A robot's laser scanner looks out through a narrow slot above the deck, so its body has to hang partly below the deck. This part carries it. Measure from the scanner's axis and the deck's underside.

- Scanner: 50 × 50 mm, 130 g, with its base 10 mm below the deck's underside. The base has four M3 threads on a 40 × 40 mm square.
- Its two fixed leads leave the rear face 8 mm either side of the middle, 4 mm above the base.
- Deck: a 56 × 56 mm opening, with M4 threads 43 mm to each side and 16 mm ahead and behind.
- A computer's top lies 37 mm below the deck's underside.
- The scan must stay level over door sills.
- Yearly need: 4,000.

Only 1.3 N hangs here, so position matters more than strength. A hat-shaped strip of 1.5 mm aluminium sets the height with four simple bends. At 4,000 a year laser cutting and bending need no special tool.

The two brims bear flat under the deck, and the floor's upper face lies 10 mm below it, where the scanner's base must be. Between the upright walls 59 mm is free, which leaves 4.5 mm on each side of the scanner. The strip is 52 mm long, just more than the scanner, and open ahead and behind, so the fixed leads run straight out.

The floor has four 3.4 mm holes for M3 screws from below. The brims have 4.5 mm holes for M4, 12 mm outside the walls, so the screws' heads clear the bends. Scanner and seat can be joined on the bench and screwed up under the deck as one. Tumbling takes off the burrs beside the leads.

The part in build123d (millimetres):

```python
"""Lidar seat. The z axis is the scanner's axis, and z = 0 the floor's upper face, 10 below the deck's underside; +y is ahead.

DECK_Z, LIDAR_Y and LIDAR_Z are places in the whole robot; only their differences shape the part.
"""

import math
from build123d import *

CLEAR = {3: 3.4, 4: 4.5, 5: 5.5, 6: 6.6, 8: 9}  # ISO 273 clearance holes
DECK_Z = 190
LIDAR_Y = 178
LIDAR_Z = 180
LIDAR_HOLES = 40
SEAT_W, SEAT_L, SEAT_T, SEAT_SCREW_X = 62, 52, 1.5, 43
Z = Vector(0, 0, 1)
SIDES = (1, -1)
CUT = Mode.SUBTRACT
ON_BASE = (Align.CENTER, Align.CENTER, Align.MIN)


def tan(degrees):
    return math.tan(math.radians(degrees))


def facing(point, way, across=None):
    """The place whose z axis points along way."""
    return Location(Plane(point, x_dir=across, z_dir=way))


def rounds(points, way, d, length, draft=0, mode=Mode.ADD):
    """Bosses, pins or holes that start at the points with diameter d, and widen along way by the draft."""
    with Locations(*[facing(point, way) for point in points]):
        if draft:
            Cone(d / 2, d / 2 + length * tan(draft), length, align=ON_BASE, mode=mode)
        else:
            Cylinder(d / 2, length, align=ON_BASE, mode=mode)


def grid(dx, dy, x=0, y=0):
    """The corners of a rectangle about x, y."""
    return [(x + sx * dx / 2, y + sy * dy / 2) for sy in SIDES for sx in SIDES]


def outline(corners, r=0):
    """A polygon whose corners are rounded by r, or by their own third number."""
    with BuildSketch() as shape:
        points = [corner[:2] for corner in corners]
        clockwise = sum((b[0] - a[0]) * (b[1] + a[1]) for a, b in zip(points, points[1:] + points[:1])) > 0
        Polygon(*(points[::-1] if clockwise else points), align=None)
        for corner in corners:
            if radius := (corner[2] if len(corner) > 2 else r):
                fillet(shape.vertices().sort_by_distance((*corner[:2], 0))[0], radius)
    return shape.sketch


def folded(path, t, r=None):
    """The section of a bent sheet: one face follows the path, and the metal lies to its left."""
    r, points = r or t, [Vector(*point) for point in path]
    ways = [(b - a).normalized() for a, b in zip(points, points[1:])]
    near, far = [], []
    for point, a, b in zip(points, ways[:1] + ways, ways + ways[-1:]):
        other, turn = point + Z.cross(a + b) * (t / (1 + a.dot(b))), a.cross(b).Z
        radii = (0, 0) if abs(turn) < 1e-6 else (r + t, r) if turn > 0 else (r, r + t)
        near.append((point.X, point.Y, radii[0]))
        far.append((other.X, other.Y, radii[1]))
    return outline(near + far[::-1])


SEAT_SCREWS = [(s * SEAT_SCREW_X, LIDAR_Y + y) for s in SIDES for y in (-16, 16)]

half, rise, reach = SEAT_W / 2, DECK_Z - SEAT_T - LIDAR_Z, SEAT_SCREW_X + 8
with BuildPart() as seat:
    extrude(Plane.XZ * folded([(-reach, rise), (-half, rise), (-half, -SEAT_T), (half, -SEAT_T), (half, rise), (reach, rise)], SEAT_T), SEAT_L / 2, both=True)
    rounds([(x, y, 0) for x, y in grid(LIDAR_HOLES, LIDAR_HOLES)], -Z, CLEAR[3], SEAT_T, mode=CUT)
    rounds([(x, y - LIDAR_Y, rise) for x, y in SEAT_SCREWS], Z, CLEAR[4], SEAT_T, mode=CUT)

result = seat.part
```
